Shell of a toy robot's left foot, which covers a wheel drive and carries the body. Datum: floor under the crown of the foot's dome; x outward, y to the heel, z up.

- Body: takes a stub up to 15 × 12 at x −14.6, top at z 41. A 4.6 mm boss comes from the front at x −11.6, z 36.3, and a 2.3 mm screw from behind. Motor wires pass through.
- Drive: within x −24 to 24, y −26 to 27.5, but for the wheel; its case can take load at x 3.5 to 16.4, y 11, z 24.9.
- Axle: 2 diameter, y 19.5, z 12; carries a wheel of 24 diameter, 6 wide, at x 0, which reaches y 31.5; needs an upper bearing at x −5.6.
- Roller pin: 2 × 14, y −31, z 5; to be held down at x ±5.3.
- Floor plate: 2.3 mm screws from below at (0, −40.6) and (±23, 8), meeting at z 9; at the front one the toe band's tab lies between, and the plate ends at z 7.8.
- Coloured toe band: 40.8 wide, up to z 11.1; its tab, 1.2 thick, is held by the front screw.
- Load: 200 N from above; up to 90 N from the axle.
- 100,000 a year.

A dome spreads 200 N better than a flat lid, so the foot is a 1.7 mm ABS dome, about 61 mm wide and 86 long, on a skirt with 1° of draft. It is injection moulded and opens downward. Only the cross holes in the leg stub need a slide.

The stub is hollow for the wires, with 1.5 mm walls. The body's boss enters through a 5.05 mm hole, and the screw through 2.6 mm opposite.

Inside, a rib about 30 mm wide ends at z 25.1, some 0.2 mm above the gear case. Once the dome gives by that much under a child's weight, the rib's outer 11 mm, which lie over the case, pass the weight on to it. A cross-shaped post with a round notch is the axle's upper bearing, and two more hold the roller's pin down. Crossed ribs are stiff but thin, so they leave little sink on the outside. Three 4.6 mm bosses end at z 9 for the floor plate. The toe band's notch has ends that lean 3.5°, so that the mould can shut on them.

CAD program (FreeCAD, mm):

```python
"""Foot left."""

import FreeCAD as App
import Part
from FreeCAD import Vector
import math

X, Y, Z = Vector(1, 0, 0), Vector(0, 1, 0), Vector(0, 0, 1)
SIDES = (1, -1)  # the robot's left and right, along X
DRAFT = 0.7  # degrees, on bosses, ribs and bores
GAP = 0.15  # between mouldings that lie in one another
THIN_RIB = 0.9
LEAD_IN = 0.4  # on pegs, bores and slots that are put together blind
SHUT_LEAN = 3.5  # degrees, where the steel of a mould shuts on steel
SCREW_D = 2.3
PILOT_D, CLEAR_D, BOSS_D = 1.85, 2.6, 4.6
LEG_SCREW = (26, 36.3)
FOOT_X = 37.6
FOOT_A, FOOT_TOE, FOOT_HEEL, FOOT_WALL = 30.2, 47.8, 38.5, 1.7
SKIRT_Z, BAND_TOP, FOOT_TOP, BAND_W = 2.7, 11.1, 32.2, 40.8
BAND_TRUE = 9  # the height at which the band is BAND_W wide
STUB_X, STUB_W, STUB_D, STUB_TOP, STUB_WALL = 23, 15, 12, 41, 1.5
SOLE_BOSS_Z = 9
SOLE_SCREWS = [(0, -40.6), (23, 8), (-23, 8)]
WHEEL_Y = 19.5
WHEEL_R = 12
IDLER_Y = -31
IDLER_R = 5
IDLER_PIN_D = 2
IDLER_REST = 5.3
AXLE_REST = -5.6
STAGES = [(8, 30), (9, 27), (9, 27), (10, 24)]  # teeth of pinion and wheel
FACES = [1.3, 1.6, 2.4, 3.8]
FACE_GAPS = [0.3, 0.6, 0.3]  # from each wheel to the next
AXLE_D = 2
CASE_X = 3.5
CASE_END = 1.8
END_PLAY = 0.4
STAGE_X = [CASE_X + CASE_END + END_PLAY + sum(FACES[:k] + FACE_GAPS[:k]) for k in range(len(STAGES))]
CASE_LID_X = STAGE_X[-1] + FACES[-1] + END_PLAY
CASE_REST = (11, 25.1)  # y, z of the rib by which the foot bears on the case


def cos(degrees):
    return math.cos(math.radians(degrees))


def sin(degrees):
    return math.sin(math.radians(degrees))


def tan(degrees):
    return math.tan(math.radians(degrees))


def post(at, way, d, length, draft=DRAFT):
    """A round bar from this point, where it is d across; it narrows by the draft, and a negative one widens it."""
    if draft:
        return Part.makeCone(d / 2, d / 2 - length * tan(draft), length, Vector(at), way)
    return Part.makeCylinder(d / 2, length, Vector(at), way)


def rib(at, way, across, wide, thick, length, draft=DRAFT):
    """A flat bar from this point, drafted like a post."""
    less = 2 * length * tan(draft)

    def outline(middle, w, t):
        u, v = across * (w / 2), way.cross(across) * (t / 2)
        return Part.makePolygon([middle - u - v, middle + u - v, middle + u + v, middle - u + v, middle - u - v])

    start = Vector(at)
    return Part.makeLoft([outline(start, wide, thick), outline(start + way * length, wide - less, thick - less)], True, True)


def cross(at, along_x, along_y, length):
    """An upright post of two crossed thin ribs."""
    return rib(at, Z, X, along_x, THIN_RIB, length, -0.5).fuse(rib(at, Z, Y, along_y, THIN_RIB, length, -0.5)).removeSplitter()


def pilot(at, way, deep):
    """The hole that a screw cuts its thread in, with its lead-in."""
    return post(at, way, PILOT_D, deep, 0.55).fuse(post(at, way, SCREW_D, 0.4, 35))


def both_sides(half):
    """A closed outline, clockwise from the top or anticlockwise from the bottom, from its +X half."""
    return half + [(-x, z) for x, z in half[::-1] if x]


def stretched(solid, x=1, y=1, z=1):
    matrix = App.Matrix()
    matrix.scale(x, y, z)
    return solid.transformGeometry(matrix)


def dome(inset=0.0):
    """A foot's skin, or a face so far under it: a turned dome on a drafted skirt, stretched to toe and heel."""
    a, high, low = FOOT_A - inset, FOOT_TOP - BAND_TOP - inset, SKIRT_Z - 1
    arc = [Vector(a * cos(turn), 0, BAND_TOP + high * sin(turn)) for turn in range(0, 91, 15)]
    spline = Part.BSplineCurve()
    spline.interpolate(Points=arc, InitialTangent=Vector(-tan(1), 0, 1), FinalTangent=Vector(-1, 0, 0))
    skirt = Part.makePolygon([arc[-1], Vector(0, 0, low), Vector(a + tan(1) * (BAND_TOP - low), 0, low), arc[0]])
    profile = Part.Face(Part.Wire([spline.toShape()] + skirt.Edges))
    half = profile.revolve(Vector(0, 0, 0), Z, 180).removeSplitter()
    heel, toe = [stretched(half, y=(long - inset) / a) for long in (FOOT_HEEL, FOOT_TOE)]
    return heel.fuse(toe.rotated(Vector(0, 0, 0), Z, 180))


def band_notch():
    """The toe band's place in the skirt; its ends stand square to the wall, and lean for the foot's mould to shut on"""
    end = Vector(BAND_W / 2, -FOOT_TOE * math.sqrt(1 - (BAND_W / 2 / FOOT_A) ** 2), 0)
    out = Vector(end.x / FOOT_A ** 2, end.y / FOOT_TOE ** 2, 0)
    out.normalize()

    def plan(grow, z):
        inner, outer = [end + out * along + Z.cross(out) * grow for along in (-5, 5)]
        points = [Vector(x, y, z) for x, y in both_sides([(inner.x, inner.y), (outer.x, outer.y), (outer.x, -FOOT_TOE - 5)])]
        return Part.makePolygon(points + points[:1])

    return Part.makeLoft([plan((BAND_TRUE - z) * tan(SHUT_LEAN), z) for z in (BAND_TOP, 0)], True, True)


def stub(inset, top):
    """The left foot's leg stub"""
    return rib((STUB_X - FOOT_X, 0, top), -Z, X, STUB_W - 2 * inset, STUB_D - 2 * inset, top - BAND_TOP, -0.5)


def stub_holes():
    at = Vector(LEG_SCREW[0] - FOOT_X, 0, LEG_SCREW[1])
    return [post(at, -Y, BOSS_D + 0.45, STUB_D, 0), post(at, Y, CLEAR_D, STUB_D / 2 + 1, 0), post(at - Y * (STUB_D / 2 - LEAD_IN), -Y, BOSS_D + 0.45, 2 * LEAD_IN, -40)]


def foot_shell():
    """The left foot, but for the axle's bearing."""
    bosses = [(x, y, SOLE_BOSS_Z) for x, y in SOLE_SCREWS]
    # Bosses for the sole, and two posts that bear on the idler's pin
    inside = [post(at, Z, BOSS_D, 20, -DRAFT) for at in bosses]
    inside += [cross((s * IDLER_REST, IDLER_Y, IDLER_R + IDLER_PIN_D / 2 + 0.05), 3.4, 5, 25) for s in SIDES]
    # A child's weight goes from the dome onto the gear case
    inside.append(rib((0, *CASE_REST), Z, X, 2 * CASE_LID_X - 3, THIN_RIB + 0.1, 8, -0.5))
    middle = dome(FOOT_WALL / 2)
    inside = [part.common(middle) for part in inside]

    # The skirt ends level at SKIRT_Z
    foot = dome().cut(Part.makeBox(100, 120, SKIRT_Z, Vector(-50, -60, 0)))
    foot = foot.fuse(stub(0, STUB_TOP))
    foot = foot.cut(dome(FOOT_WALL))
    for hollow in (stub(STUB_WALL, STUB_TOP), band_notch()):
        foot = foot.cut(hollow)
    foot = foot.multiFuse(inside)
    for hole in stub_holes() + [pilot(at, Z, 11.5) for at in bosses]:
        foot = foot.cut(hole)
    return foot


def axle_rest():
    """A post from the dome is the axle's bearing beyond the wheel"""
    rest = cross((AXLE_REST, WHEEL_Y, WHEEL_R + LEAD_IN), 4, 5, 20)
    rest = rest.cut(post((0, WHEEL_Y, WHEEL_R), -X, AXLE_D + 2 * GAP, 10, 0))
    return rest.common(dome(FOOT_WALL / 2))


result = foot_shell().fuse(axle_rest()).removeSplitter()
Part.show(result)
```
